The front of the rover's boom needs a deck that ties its two rails together from above and holds the steering head. Datum: the steering axis, x forward.

The rails, 25 mm wide, converge forward at 19 degrees each. M6 bolts pass through them at x −227.4, y ±118.6 and x −61.9, y ±61.6. The steering housing is 56 mm in diameter, with an 84 mm flange on top and four M5 screws on a 35 mm radius. An M8 screw for a stop post sits at x −75.

M5 studs of 6 mm length stand at x −56, −343, −372 and −468, all at y ±42; they carry the sensor mast and its drive. Two cable blocks need M4 screws: x −155 and −95 at y −114, and x −83 and −47 at y 118.

With both front motors stalled, the housing pushes the deck fore or aft with 10 kN, horizontally. Outdoors, dry. One piece.

The load is horizontal, so a flat plate is enough. I cut it by laser from 6 mm 6061-T6 and rout the 56 mm bore, because that bore locates the steering housing. Six millimetres matches the studs' threads, and the bore keeps 5 mm of its depth between its broken edges, so the housing presses on it with 10,000 / (56 × 5) = 36 MPa; 6061-T6 bears that easily.

The outline follows what it has to reach. It is 290 mm wide over the rails and the cable blocks, narrows to 80 mm at the nose, and runs back as a 112 mm tail under the mast drive, 588 mm long in all.

Between the fixings I take out metal that carries little: a 180 × 130 mm slot across the gap between the rails, lapping up to 10 mm over each with its broken edge, and three round holes of 76, 40 and 70 mm along the tail. M5 holes are tapped in the plate, so studs and housing screws need no nuts. People will handle the deck, and sharp edges could cut them, so the outline, the bore and the openings have their edges broken by 0.5 mm on both faces. The screw holes are only deburred: the same chamfer would leave the studs 5 of their 6 mm of thread, and take a ring 0.5 mm wide from the seats of the rail bolts' nuts.

The part in FreeCAD (millimetres):

```python
"""Deck."""

import FreeCAD as App
import Part
from FreeCAD import Vector
from math import cos, radians, sin, tan

PIVOT_Z = 585
UPRIGHT_ANGLE, UPRIGHT_Y = 40, 340
RAIL_Z, RAIL_ANGLE, RAIL_L = 870, 19, 880
STEER_X = 1215
MAST_X = 1260
UPRIGHT_L = (RAIL_Z - PIVOT_Z) / sin(radians(UPRIGHT_ANGLE))
ELBOW_X = UPRIGHT_L * cos(radians(UPRIGHT_ANGLE))


def polar(r, angle):
    return r * cos(radians(angle)), r * sin(radians(angle))


def circle_of(r, count, start=0):
    return [polar(r, start + 360 * k / count) for k in range(count)]


def corners(dx, dy, x=0, y=0):
    return [(x + i * dx / 2, y + j * dy / 2) for i in (-1, 1) for j in (-1, 1)]


def pair(dx, dy=0, x=0, y=0):
    return [(x + i * dx / 2, y + i * dy / 2) for i in (-1, 1)]


CLEAR = {3: 3.4, 4: 4.5, 5: 5.5, 6: 6.6, 8: 9}
UNITS = {  # bought cases: length, width, height, and the distance of their two M4 holes
    "Contactor": (60, 45, 55, 40), "Fuse block": (130, 50, 30, 84), "Converter": (74, 60, 28, 54),
    "Transmitter": (200, 130, 16, 160), "Receiver": (50, 50, 100, 30), "Radio modem": (60, 70, 35, 36),
    "Terminal block": (150, 26, 48, 60), "Connector block": (56, 36, 84, 36), "Pulser supply": (70, 40, 30, 50),
    "End switch": (30, 12, 18, 18),
}
ELBOW = (38, 60, 5)
RAIL_BOLTS = (RAIL_L - 200, RAIL_L - 25)
DECK_T, DECK_EDGE = 6, 0.5  # thickness, chamfer
DECK_BOLTS = [(ELBOW_X + ELBOW[2] + polar(d, RAIL_ANGLE)[0] - STEER_X, s * (UPRIGHT_Y - polar(d, RAIL_ANGLE)[1])) for d in RAIL_BOLTS for s in (-1, 1)]
DECK_HALF = [(110, 40), (40, 60), (-20, 145), (-255, 145), (-300, 56), (-478, 56)]
DECK_WINDOWS = [(-165, 130, 180), (-285, 76, 76), (-352, 40, 40), (-415, 70, 70)]  # x, length, width
HEAD_D = 56
HEAD_SCREWS = circle_of(35, 4, 45)
STOP_R = 75
DECK_UNITS = {"Terminal block": (-125, -114), "Connector block": (-65, 118)}
MAST_POSTS, MAST_MOTOR_X = corners(287, 84, -244.5), -475
MOTOR_POSTS = corners(96, 84, 10)


def outline(points, r):
    """A polygon, its corners rounded by r."""
    points = [Vector(x, y, 0) for x, y in points]
    arcs = []
    for k, p in enumerate(points):
        u = (points[k - 1] - p).normalize()
        v = (points[(k + 1) % len(points)] - p).normalize()
        half = u.getAngle(v) / 2
        middle = (u + v).normalize() * (r / sin(half) - r)
        arcs.append((p + u * (r / tan(half)), p + middle, p + v * (r / tan(half))))
    edges = []
    for k, (start, middle, end) in enumerate(arcs):
        edges.append(Part.Arc(start, middle, end).toShape())
        edges.append(Part.LineSegment(end, arcs[(k + 1) % len(arcs)][0]).toShape())
    return Part.Face(Part.Wire(edges))


def holes(d, depth, mouths):
    """Plain holes that go up from the mouths in the underside."""
    return [Part.makeCylinder(d / 2, depth, Vector(x, y, 0)) for x, y in mouths]


def window(x, length, width, depth):
    """A round hole, or one drawn out along y."""
    r, h = length / 2, (width - length) / 2
    if length == width:
        return Part.makeCylinder(r, depth, Vector(x, 0, 0))
    a, b = Vector(x + r, -h, 0), Vector(x + r, h, 0)
    c, d = Vector(x - r, h, 0), Vector(x - r, -h, 0)
    wire = Part.Wire([
        Part.LineSegment(a, b).toShape(),
        Part.Arc(b, Vector(x, h + r, 0), c).toShape(),
        Part.LineSegment(c, d).toShape(),
        Part.Arc(d, Vector(x, -h - r, 0), a).toShape(),
    ])
    return Part.Face(wire).extrude(Vector(0, 0, depth))


def unit_screws(name, x=0, y=0):
    return pair(UNITS[name][3], 0, x, y)


def both_halves(half):
    return half + [(x, -y) for x, y in half[::-1]]


mast = MAST_X - STEER_X
deck = outline(both_halves(DECK_HALF), r=12).extrude(Vector(0, 0, DECK_T))
deck = deck.cut(holes(HEAD_D, DECK_T, [(0, 0)]) + [window(*opening, DECK_T) for opening in DECK_WINDOWS])

# before the screw holes, which keep their full threads and seats
rims = [e for e in deck.Edges if abs(e.CenterOfMass.z - DECK_T / 2) > DECK_T / 2 - 0.01]
deck = deck.makeChamfer(DECK_EDGE, rims)

screws = holes(CLEAR[6], DECK_T, DECK_BOLTS)
screws += holes(8.4, DECK_T, [(-STOP_R, 0)])
screws += holes(5, DECK_T, HEAD_SCREWS + [(mast + x, y) for x, y in MAST_POSTS] + [(mast + MAST_MOTOR_X + x, y) for x, y in MOTOR_POSTS])
screws += holes(CLEAR[4], DECK_T, [p for name, at in DECK_UNITS.items() for p in unit_screws(name, *at)])
deck = deck.cut(screws)

result = deck
Part.show(result)
```
